A paddle blower on a collecting mower throws cut grass up a chute into a box. This part is the curved wall round the paddle wheel, and the chute's outer wall.

Datum: the wheel's axis, seen from its end, with the chute rising on the left.

- Wheel: 267 mm in diameter, 3,600 rpm, moving upwards on the left.
- Flat side plates, 100 mm apart, close both sides. One is welded to this part; the other comes off for cleaning.
- The chute's inner wall is a 3 mm plate. Its right face stands 36 mm left of the axis and its lower edge 137 mm above it.
- The box's inlet is a round hole 111 mm across, midway between the side plates, centred 88 mm left of the axis and 395 mm above it. The box lifts away, so nothing may enter it.
- Wet grass, twigs and small stones.
- Yearly need: 1,000.

Grass should leave the wheel and meet no step on its way up, so the round wall and the chute wall are one strip. It's S235 sheet, 3 mm thick and 100 mm wide, about 1,100 mm long when flat.

The curve has an inside radius of 141 mm, which leaves 7.5 mm round the wheel. It's concentric with the wheel, so one roll setting makes it. From the left side it runs under the wheel and over the top for 284°, until its outer corner meets the chute's inner wall.

On the left the strip carries on straight up to 392 mm above the axis, 3 mm short of the box. The chute is then 102 mm wide inside. Its four corners don't suit the box's round inlet: they reach 15 to 17 mm past the hole's edge, so the box's floor covers about 11% of the chute and wet grass will catch there. This strip is only one of the chute's four walls and can't cure that, so the box's designer is asked to open the inlet out to a 111 mm square on the same centre, with corner radii of 5 mm at most. The square clears the inside of the chute by at least 2.5 mm all round, and the strip is drawn to suit it. Both long edges are flat, one for the weld and one for the removable plate.

CAD program (OpenSCAD, mm):

```openscad
// Scroll.

$fn = 360;

SHEET = 3;
BLOWER_Z = 240;
BLOWER_W = 100;
SCROLL_R = 141;
CHUTE_W = 105;
CHUTE_TOP = 632;
TONGUE = acos((CHUTE_W - SCROLL_R) / (SCROLL_R + SHEET));  // degrees

function on_circle(radius, angle) = [radius * cos(angle), radius * sin(angle)];

function arc(radius, start, end) =
    let (steps = ceil($fn * abs(end - start) / 360))
    [for (i = [0 : steps]) on_circle(radius, start + (end - start) * i / steps)];

r = SCROLL_R + SHEET;
top = CHUTE_TOP - BLOWER_Z;

rotate([90, 0, 90])
    linear_extrude(height = BLOWER_W)
        polygon(concat(
            [[-r, top]],
            arc(r, 180, 360 + TONGUE),
            arc(SCROLL_R, 360 + TONGUE, 180),
            [[-SCROLL_R, top]]
        ));
```
